One hinge leaf for all the locker doors, the fuel flap and the drop-down cargo boards of an unmanned truck. It is joined to the moving panel and turns on a fixed pin.

- Pin: 8 mm, with 37 mm free between its shoulder and the groove for a retaining clip. It is painted nearby, so some dirt and paint will get in.
- Panel: its outer face lies 7.25 mm inward of the pin's axis, and its edge starts up to 22 mm from that axis.
- Pins point different ways in different places; the leaf must suit them all.
- Swing up to 195°.
- Load: cargo of 700 kg leaning on the tailboard over its full height on a 40% climb. Each leaf gets 0.65 kN, square to the panel.
- 2,850 a year.

The leaf spans the gap from pin to panel as a short cantilever, and that settles the steel. In a strip 36 mm wide and 3 mm thick, 650 N x 22 mm gives 14,300 / 54 = 265 MPa. S355 bears it; S235 would yield.

The blank is cut on the laser, and one end is curled round by 270°. The curl is 8.5 mm inside, so it has 0.5 mm of play on the pin for paint and grit. With 3 mm sheet its outside lies 7.25 mm from the axis, so the flat comes to rest on the panel's face without packing.

The flat ends 55 mm from the axis, which leaves at least 33 mm on the panel for welding. Its free corners are rounded by 5 mm. The width of 36 mm leaves 1 mm of end play on the pin. The leaf is symmetric about its middle, so it fits pins that point either way.

The model, in CadQuery:

```python
"""Hinge leaf."""

import math

import cadquery as cq

SKIN = 3
PIN_D = 8
KNUCKLE = 36
LEAF_LENGTH, CURL_PLAY = 55, 0.5
pin_d = PIN_D

inner = (pin_d + CURL_PLAY) / 2
outer = inner + SKIN
diagonal = math.sqrt(0.5)

result = (
    cq.Workplane("XY", origin=(0, 0, -KNUCKLE / 2))
    .moveTo(0, -outer)
    .lineTo(LEAF_LENGTH, -outer)
    .lineTo(LEAF_LENGTH, -inner)
    .lineTo(0, -inner)
    .threePointArc((-inner * diagonal, inner * diagonal), (inner, 0))
    .lineTo(outer, 0)
    .threePointArc((-outer * diagonal, outer * diagonal), (0, -outer))
    .close()
    .extrude(KNUCKLE)
    .faces(">X")
    .edges("|Y")
    .fillet(5)
)
```
